Needed: a lid for the belt housing at a robot arm's right shoulder. A black cover plate hides it and must lift off without tools. Datum: the housing's lower front corner before rounding; x to the rear, z up.

- Rim: corners (0, 0), (122.2, 0), (122.2, 77), (89, 77), (68, 95.5), (0, 95.5), rounded 18, 18, 18, 16, 10 and 19 mm.
- Screws: countersunk 2.5 mm, heads 5 mm, at (10, 10), (110.5, 8.5), (6, 39.5), (55.5, 89), (84.5, 72.5).
- A motor shaft of 5 mm at (94.3, 36.9) ends 0.3 mm outside the rim. It can be shifted 2 mm to tighten belts.
- Cover plate: 2 mm pegs, 1.2 long, at (18.5, 78.5) and (103.5, 20.5). Magnets stand 0.35 mm out of its back and must cling to screw heads.
- Load: knocks only. The motors warm the housing.
- 200 a year.

The lid follows the rim and is 2 mm thick, which is enough for a cover held by five screws. ABS suits the warm housing. It is printed on its inner face, so that side comes flat off the bed and closes on the rim.

The countersinks start 0.35 mm below the outer face. A 5 mm head sinks 0.1 mm further into the 5.2 mm countersink, so it lies 0.45 mm deep. The cover plate therefore rests flat, and its magnets cling across a gap of 0.1 mm.

The shaft would rub on a plain lid, so there is a 16 mm hole over it. With the shaft shifted by 2 mm, 3.5 mm still remains beside it, and the cover plate hides the hole.

One peg has a round 2.2 mm hole. The other has a slot that points at it, so two prints that shrink differently still go together and the plate can't turn. The outer edge is rounded by 1.8 mm.

The model, in FreeCAD:

```python
"""Right lid. x runs to the rear from the base's axis and z up from the floor, so the brief's datum lies at x = -53.5, z = 81.5.

The left lid is drawn first and then mirrored; the right one's outer face lies at y = 58.2. The inlay is the black cover plate.
"""

import math
import FreeCAD as App
import Part
from FreeCAD import Vector

SHOULDER = (-22, 145.5)  # forward of the base axis, above the floor
CLEAR_25 = 2.8
PEG, PEG_LONG = 2, 1.2  # two pegs place each inlay
STRAY = 0.4  # two prints shrink differently: a slot gives a peg, spigot or screw this much more room each way
CATCH_OUT = 0.35
GT2_PITCH = 2
MOTOR_TEETH = 12
JACK_BIG = 60
JACK_SMALL = 30
JOINT_TEETH = 90
BELT_1 = 150
BELT_2 = 230
SHOULDER_JACK_WAY, SHOULDER_MOTOR_WAY = -54, 24  # directions joint to jackshaft, jackshaft to motor
TURRET_FRONT, TURRET_REAR, TURRET_FLOOR, TURRET_TOP, TURRET_STEP = -53.5, 68.7, 81.5, 177, 158.5
HOUSING = [(TURRET_FRONT, TURRET_FLOOR, 18), (TURRET_REAR, TURRET_FLOOR, 18), (TURRET_REAR, TURRET_STEP, 18), (35.5, TURRET_STEP, 16), (14.5, TURRET_TOP, 10), (TURRET_FRONT, TURRET_TOP, 19)]
HOUSING_RIM = 56.2
LID_FACE = 58.2
LID_SCREWS = [(-43.5, 91.5), (57, 90), (-47.5, 121), (2, 170.5), (31, 154)]


def polar(r, angle, origin=(0, 0)):
    return origin[0] + r * math.cos(math.radians(angle)), origin[1] + r * math.sin(math.radians(angle))


def pitch_radius(teeth):
    return teeth * GT2_PITCH / (2 * math.pi)


def fitted(length, big, small, low, high):
    """The centre distance between low and high at which a belt of that length fits two pulleys."""
    r, s = pitch_radius(big), pitch_radius(small)
    for _ in range(40):
        size = (low + high) / 2
        belt = 2 * math.sqrt(size**2 - (r - s) ** 2) + math.pi * (r + s) + 2 * (r - s) * math.asin((r - s) / size)
        low, high = (size, high) if belt < length else (low, size)
    return size


CENTRES_1 = fitted(BELT_1, JACK_BIG, MOTOR_TEETH, 25, 50)
CENTRES_2 = fitted(BELT_2, JOINT_TEETH, JACK_SMALL, 40, 70)
SHOULDER_JACK = polar(CENTRES_2, SHOULDER_JACK_WAY, SHOULDER)
SHOULDER_MOTOR = polar(CENTRES_1, SHOULDER_MOTOR_WAY, SHOULDER_JACK)
LEFT = Vector(0, -1, 0)  # levels count to the robot's left


def at(spot, level):
    return Vector(spot[0], -level, spot[1])


def outline(corners, level):
    """A face from corners (x, z, radius) at a level."""
    points, bends = [at(c, level) for c in corners], []
    for k, (p, corner) in enumerate(zip(points, corners)):
        r = corner[2]
        a = (points[k - 1] - p).normalize()
        b = (points[(k + 1) % len(points)] - p).normalize()
        half = a.getAngle(b) / 2
        reach = r / math.tan(half)
        bends.append((p + a * reach, p + (a + b).normalize() * (r / math.sin(half) - r), p + b * reach))
    edges = []
    for bend, following in zip(bends, bends[1:] + bends[:1]):
        edges.append(Part.Arc(*bend).toShape())
        edges.append(Part.LineSegment(bend[2], following[0]).toShape())
    return Part.Face(Part.Wire(edges))


def slot(spot, wide, way, level):
    """A short slot, in which what enters it may stray along one direction."""
    a, b = polar(-STRAY, way, spot), polar(STRAY, way, spot)
    arc_a = [at(polar(wide / 2, way + turn, a), level) for turn in (90, 180, 270)]
    arc_b = [at(polar(wide / 2, way + turn, b), level) for turn in (-90, 0, 90)]
    return Part.Face(Part.Wire([
        Part.Arc(*arc_a).toShape(),
        Part.LineSegment(arc_a[2], arc_b[0]).toShape(),
        Part.Arc(*arc_b).toShape(),
        Part.LineSegment(arc_b[2], arc_a[0]).toShape(),
    ]))


def plain(spot, d, start, end):
    return Part.makeCylinder(d / 2, end - start, at(spot, start), LEFT)


def sunk(spot, head, d, mouth, end):
    """A hole for a countersunk screw."""
    deep = (head - d) / 2
    cone = Part.makeCone(d / 2, head / 2, deep, at(spot, mouth - deep), LEFT)
    return [cone, plain(spot, d, end, mouth - deep)]


def peg_holes(pegs, level):
    """A round hole places the inlay, and a slot that points at it keeps the inlay from turning."""
    (far, home), floor = pegs, level - (PEG_LONG + 0.2)
    way = math.degrees(math.atan2(home[1] - far[1], home[0] - far[0]))
    return [plain(home, PEG + 0.2, floor, level), slot(far, PEG + 0.2, way, floor).extrude(LEFT * (level - floor))]


LID_PEGS = [(-35, 160), (50, 102)]


def make_left_lid():
    lid = outline(HOUSING, HOUSING_RIM).extrude(LEFT * (LID_FACE - HOUSING_RIM))
    lid = lid.makeFillet(1.8, [e for e in lid.Edges if abs(e.CenterOfMass.y + LID_FACE) < 1e-4])
    holes = []
    for spot in LID_SCREWS:
        holes.append(plain(spot, 5.2, LID_FACE - CATCH_OUT, LID_FACE))
        holes += sunk(spot, 5.2, CLEAR_25, LID_FACE - CATCH_OUT, HOUSING_RIM)
    holes.append(plain(SHOULDER_MOTOR, 16, HOUSING_RIM, LID_FACE))  # room for the end of the motor's shaft
    holes += peg_holes(LID_PEGS, LID_FACE)
    for hole in holes:
        lid = lid.cut(hole)
    return lid.removeSplitter()


result = make_left_lid().mirror(Vector(0, 0, 0), Vector(0, 1, 0))
Part.show(result)
```
